- Closes a sealed room under a mower's top cover, round the board for keys and display. Rain reaches the space outside; IP56 applies.
- Datum: x from the mower's middle, y from the rear axle (nose negative), z from the lawn.
- Cover above: flat underside at z 243, with a 2 mm foam gasket to be squeezed to 1.4 mm. Four bosses for 2.9 mm screws end at z 241.6, at (±52, −212) and (±52, −170).
- Board: x ±40, y −219 to −164, underside z 230.9. Its plugs hang down at y −186 and need 20 mm.
- Two magnets at (±7, −212), tops at z 225.3, are read from below the board; they only move down.
- Housing lid below: z 204 up to y −167, rising to z 226 at y −157.
- One M12 panel socket at y −186, z 218, facing +x, with 15 mm nuts.
- 100,000 a year.

The room has to be deep for the plugs but shallow over the magnets and over the rising lid. So the pan has two depths: its floor lies at z 226, and a sump from y −200 to −172 drops to z 206.5. That gives the plugs 22 mm and stays 2.5 mm above the lid.

Walls and floor are 2 mm. The magnets are therefore 2.7 mm from the inside face, close enough for Hall switches to read them through the plastic with no hole to seal.

PC-ABS moulds such a thin box stiff and true. The walls lean 1° for release and clear the board by about 0.8 mm.

A 2.5 mm flange backs the gasket. Four lugs carry the screws outside the gasket line, so no screw pierces the sealed room. The only opening is a 12.3 mm hole for the socket in the sump's side wall.

The model, in CadQuery:

```python
"""Panel pan. With the cover's floor it makes a sealed room for panel board, keys and display."""

import math
import cadquery as cq

WALL = 3
DRAFT = 1
SMALL = dict(pilot=2.3, clear=3.3, boss=6.4, depth=9)
KEY_FLOOR = 246
PAN_HALF, PAN_Y, PAN_WALL, PAN_FLOOR, SUMP_Y, SUMP_FLOOR = 43, (-222, -160), 2, 226, (-200, -172), 206.5
PAN_GAP = 1.4
PAN_FLANGE = 2.5
PAN_SCREWS = ((52, -212), (-52, -212), (52, -170), (-52, -170))
PAN_SOCKET = (-186, 218)
PAN_SOCKET_D = 12
PAN_TOP = KEY_FLOOR - WALL - PAN_GAP


def lean(height, draft=DRAFT):
    return abs(height) * math.tan(math.radians(draft))


def oblong(width, length, radius):
    return cq.Sketch().rect(width, length).vertices().fillet(radius)


def block(width, length, radius, z0, z1, spot):
    """A pad or pocket with that plan at z0, which narrows by the draft on its way to z1."""
    inset = lean(z1 - z0)
    return (
        cq.Workplane("XY", origin=(*spot, z0))
        .placeSketch(
            oblong(width, length, radius),
            oblong(width - 2 * inset, length - 2 * inset, radius - inset).moved(cq.Location(cq.Vector(0, 0, z1 - z0))),
        )
        .loft(ruled=True)
    )


def pan_block(grow, z1):
    return block(2 * (PAN_HALF + grow), PAN_Y[1] - PAN_Y[0] + 2 * grow, 4 + grow, PAN_TOP, z1, (0, sum(PAN_Y) / 2))


def pan_body(inset):
    """Shallow under the Hall switches and over the lid's step, deep under the plugs."""
    (front, rear), high, low = SUMP_Y, PAN_FLOOR + inset, SUMP_FLOOR + inset
    side = [(PAN_Y[0] - 5, PAN_TOP), (PAN_Y[0] - 5, high), (front + inset - 0.5, high), (front + inset, low),
            (rear - inset, low), (rear - inset + 0.5, high), (PAN_Y[1] + 5, high), (PAN_Y[1] + 5, PAN_TOP)]
    across = cq.Workplane("YZ").polyline(side).close().extrude(PAN_HALF + 5, both=True)
    return pan_block(-inset, SUMP_FLOOR - 1).intersect(across)


pan = pan_body(0).union(pan_block(PAN_WALL, PAN_TOP - PAN_FLANGE))
for x, y in PAN_SCREWS:
    pan = pan.union(block(14, 9, 4, PAN_TOP, PAN_TOP - PAN_FLANGE, (x - math.copysign(2.5, x), y)))
pan = pan.cut(pan_body(PAN_WALL))

screw_holes = (
    cq.Workplane("XY", origin=(0, 0, PAN_TOP - PAN_FLANGE))
    .pushPoints(PAN_SCREWS)
    .circle(SMALL["clear"] / 2)
    .extrude(PAN_FLANGE)
)
socket_hole = (
    cq.Workplane("YZ", origin=(PAN_HALF - 4, 0, 0))
    .center(*PAN_SOCKET)
    .circle((PAN_SOCKET_D + 0.3) / 2)
    .extrude(5)
)

result = pan.cut(screw_holes).cut(socket_hole)
```
